In a robot vacuum's dust box, air rises from the bin through three filter layers into the lid, and on to the fan. One part has to carry those layers and part the dirty side from the clean one.

- Datum: the bin's rim, and the middle of its front edge. The rim is 151.2 x 86.3 mm outside and 1.8 mm wide; the lid's rim above has the same outline.
- When closed, the rims stand 3.5 mm apart. A 1.5 mm sponge seal on each side is to be squeezed to 1 mm.
- From below come a mesh of 101 x 51 x 0.4, a foam 3 thick and a pleated filter of 100 x 50 x 9 mm with a soft 2 mm edge seal.
- The lid's ribs hold the filter down at 2.5 mm above the bin's rim. They run from 27.5 to 77.5 mm behind its front edge.
- The bin's inlet flap, hinged 12 mm below the rim, swings in to 19 mm behind the front edge.
- The lid's air outlet is 68 mm wide, in the middle of its front. It is open down to the lid's rim, and the robot's gasket round it seals below on the front edge of this part.
- Suction reaches 3 kPa. The bin below is 33 mm deep and should lose little room.
- Rinsed by hand; 60,000 a year.

The seals leave 3.5 - 2 x 1 = 1.5 mm between them, and that is the thickness of the rim plate. The filter layers add up to 12.4 mm, so they sit in a basket that hangs into the bin, flush with the plate's top. It lies under the lid's ribs and starts 24.6 mm behind the front edge, clear of the flap.

The basket is 1.4 mm wider than the filter on each side, which squeezes the 2 mm edge seal by 0.6 mm and stops air from slipping past. Its floor has eight windows of 22 x 21 mm, together about 3,700 mm2. A clogged filter is drawn upward with 3 kPa x 5,400 mm2 = 16 N, onto the lid's ribs, so the bars between the windows carry little and can be slim.

Low lips on both faces centre the tray in the bin and the lid on the tray. The upper lip is left out over 72 mm at the front, where the air goes out. The plate's front edge is flush with the bin's, for the gasket.

I mould it in ABS with 1.5 mm walls, and the basket's inside corners are rounded by 0.8 mm, so it rinses clean. Sharp roots on the lips would hold dirt, so on their inner sides these are rounded by the same 0.8 mm. On their outer sides they stay sharp: the seals lie only 0.25 mm away, and a rounding would lift them.

The part in CadQuery (millimetres):

```python
"""Filter tray, as it lies in the robot: z is up and y forward. The bin's rim is at z = 53, the middle of its front edge at x = 0, y = -37.5."""

import math
import cadquery as cq

DRAFT = 0.6
BIN_HALF, BIN_FRONT, BIN_REAR, BIN_TOP = 75.6, -37.5, -123.8, 53
OUTLET_W = 68
TRAY_T, FILTER_W, FILTER_L, FILTER_T, PREFILTER_T, MESH_T, FILTER_Y = 1.5, 100, 50, 9, 3, 0.4, -90
FILTER_GAP = 1.4
BIN_WALL = 1.8
RIM_SEAL_GAP = 1
BIN_ROOT_R = 0.8  # inside corners of the basket, and inner roots of the lips
TRAY_Z = BIN_TOP + RIM_SEAL_GAP
TRAY_TOP = TRAY_Z + TRAY_T
OUTLET_Z = TRAY_TOP + RIM_SEAL_GAP


def bin_block(start, end, grow=0):
    """Its front corners stay wide enough for a rounded root to run through them."""
    rear, front = BIN_REAR - grow, BIN_FRONT + grow
    return (
        cq.Workplane("XY", origin=(0, (rear + front) / 2, start))
        .rect(2 * (BIN_HALF + grow), front - rear)
        .extrude(end - start)
        .edges("|Z").edges("<Y").fillet(10 + grow)
        .edges("|Z").edges(">Y").fillet(max(3 + grow, 1.2))
    )


def filter_block(start, end, grow=0):
    """The filter's outline, extruded from start to end and narrowing by the draft."""
    return (
        cq.Workplane("XY", origin=(0, FILTER_Y, start))
        .sketch()
        .rect(FILTER_W + 2 * grow, FILTER_L + 2 * grow)
        .vertices()
        .fillet(3 + grow)
        .finalize()
        .extrude(end - start, taper=DRAFT)
    )


def lip(level, end):
    """A low wall that stands on the plate at level. The room cut out of it has a rounded floor edge, which rounds the wall's inner root."""
    way = math.copysign(1, end - level)
    floor = level - way * 0.02
    room = (
        bin_block(floor, end + way, -BIN_WALL - 1.55)
        .faces("<Z" if way > 0 else ">Z")
        .edges()
        .fillet(BIN_ROOT_R)
    )
    return bin_block(level, end, -BIN_WALL - 0.25).cut(room)


FILTER_Z = TRAY_TOP - FILTER_T - PREFILTER_T - MESH_T

# plate and basket
tray = (
    bin_block(TRAY_Z, TRAY_TOP)
    .union(filter_block(TRAY_Z, FILTER_Z - TRAY_T, FILTER_GAP + TRAY_T))
    .cut(filter_block(TRAY_TOP, FILTER_Z, FILTER_GAP))
)

# inside corners: round the basket's floor, and where the basket meets the plate's underside
reach_x = FILTER_W / 2 + FILTER_GAP + TRAY_T + 1
reach_y = FILTER_L / 2 + FILTER_GAP + TRAY_T + 1
tray = tray.edges(
    cq.selectors.BoxSelector(
        (-reach_x, FILTER_Y - reach_y, FILTER_Z - 0.1),
        (reach_x, FILTER_Y + reach_y, TRAY_Z + 0.1),
        boundingbox=True,
    )
).fillet(BIN_ROOT_R)

# lips, the upper one open at the outlet
outlet = (
    cq.Workplane("XY", origin=(0, BIN_FRONT - 10, TRAY_TOP - 1))
    .box(OUTLET_W + 4, 10 - BIN_FRONT, 5, centered=(True, False, False))
)
tray = tray.union(lip(TRAY_Z, BIN_TOP - 1.8))
tray = tray.union(lip(TRAY_TOP, OUTLET_Z + 1.8).cut(outlet))

windows = (
    cq.Workplane("XY", origin=(0, FILTER_Y, FILTER_Z - TRAY_T))
    .rarray(24, FILTER_L / 2 - 2, 4, 2)
    .rect(22, FILTER_L / 2 - 4)
    .extrude(TRAY_T)
    .edges("|Z")
    .fillet(2)
)

result = tray.cut(windows)
```
